Under a robot vacuum, a soft silicone scraper gathers dirt behind the air inlet. This part clamps it to the floor pan.

- Datum: the robot's centre, y forward, x sideways, mm.
- The scraper's flat foot is 1.75 thick when free. Seven round spacers on the pan, 4.2 across and 1.5 high, pass through it.
- Spacers, each with a hole for a 2.2 mm countersunk screw with a 4.2 head: (0, 14.5), (±25.5, 14.5), (±51, 19), (±69.5, 37.3).
- The scraper's lip hangs down just ahead of the clamped strip. Its rear face is at y 19 in the middle, and it turns forward at 45 degrees toward both ends.
- The clamped foot must be held out to x ±75.
- Nothing may hang lower than 9 above the floor; the pan is at 12.
- Grit, damp from mopping, rugs sliding past.
- Yearly need: 50,000.

The foot must be pressed evenly between screws about 25 apart, with only 12 - 9 - 1.5 = 1.5 mm of height left under it. A plastic strip that thin would bow between the screws, so I use stainless sheet of 1.2, which also stands damp and grit. Its underside is then 9.3 above the floor.

The strip is 8.6 wide and ends just behind the lip, which it backs when dirt pushes. It runs straight in the middle, bends forward through a radius of 18 at its rear edge, and continues at 45 degrees to a span of 153.8.

The screws draw it down onto the spacers, so the silicone is squeezed by 0.25 and no more. Its seven holes are 2.7 wide, countersunk to 4.2 so that no head catches a rug. The sink is 0.75 deep and leaves 0.45 of metal; a 1.0 sheet would leave only 0.25.

A flat outline with holes suits a stamping die at this volume, and nothing has to be folded. But rugs slide past and fingers reach in to clean, and square steel corners or the die's burr would catch the one and cut the other. So the four corners at its ends are rounded to a radius of 1, which still leaves the strip 1.9 beyond x ±75 on each side. Once countersunk, the strips are tumbled until no edge is sharp; the little that this takes off isn't drawn.

CAD program (FreeCAD, mm):

```python
"""Scraper retainer. x and y are the brief's; z points up from the strip's underside, which lies 9.3 above the floor."""

import FreeCAD as App
import Part
from FreeCAD import Vector
from math import cos, hypot, radians, tan

SIDES = (1, -1)


def pairs(*points):
    """Each point, and its twin on the left."""
    return [(side * x, y) for x, y in points for side in SIDES]


def lean(height, angle=1.0):
    """How far a line that leans by this angle moves sideways over this height."""
    return height * tan(radians(angle))


SCRAPER_Y = 10.3
SCRAPER_KNEE = 48.5
SCRAPER_TIP = 77.3
SCRAPER_R = 18
RETAINER_W = 8.6
RETAINER_T = 1.2
CORNER_R = 1  # at the strip's ends, where rugs and fingers pass
SINK_D = 4.2
SINK_HOLE = 2.7
SCRAPER_SCREWS = [(0, 14.5)] + pairs((25.5, 14.5), (51, 19), (69.5, 37.3))


def upright_edges(solid, height):
    """The vertical edges of a prism that stands on z = 0."""
    return [edge for edge in solid.Edges if abs(edge.CenterOfMass.z - height / 2) < 1e-4]


def prism(corners, height):
    """Extrudes a polygon from z = 0; a third number rounds that corner."""
    points = [Vector(corner[0], corner[1], 0) for corner in corners]
    solid = Part.Face(Part.makePolygon(points + points[:1])).extrude(Vector(0, 0, height))
    for x, y, radius in (corner for corner in corners if len(corner) == 3):
        edge = min(
            upright_edges(solid, height),
            key=lambda e: hypot(e.CenterOfMass.x - x, e.CenterOfMass.y - y),
        )
        solid = solid.makeFillet(radius, [edge])
    return solid


def symmetric(*corners):
    """All corners of an outline from its right half."""
    return [*corners, *[(-corner[0], *corner[1:]) for corner in reversed(corners)]]


def scraper_corners(offset):
    """Right half of a line along the scraper, this far ahead of its rear edge: the knee with its radius, and the tip."""
    reach, step = SCRAPER_TIP - SCRAPER_KNEE, offset * cos(radians(45))
    return (SCRAPER_KNEE - lean(offset, 22.5), SCRAPER_Y + offset, SCRAPER_R - offset), (SCRAPER_TIP - step, SCRAPER_Y + reach + step)


def scraper_strip(rear, front):
    return symmetric(*scraper_corners(rear), *reversed(scraper_corners(front)))


retainer = prism(scraper_strip(0, RETAINER_W), RETAINER_T)
# tumbling breaks all other edges, and isn't drawn
retainer = retainer.makeFillet(
    CORNER_R,
    [edge for edge in upright_edges(retainer, RETAINER_T) if abs(edge.CenterOfMass.x) > SCRAPER_TIP - RETAINER_W],
)
for x, y in SCRAPER_SCREWS:
    retainer = retainer.cut(Part.makeCylinder(SINK_HOLE / 2, RETAINER_T + 2, Vector(x, y, -1)))
    # 90 degree countersink, open at the underside
    retainer = retainer.cut(Part.makeCone(SINK_D / 2, 0, SINK_D / 2, Vector(x, y, 0)))

result = retainer
Part.show(result)
```
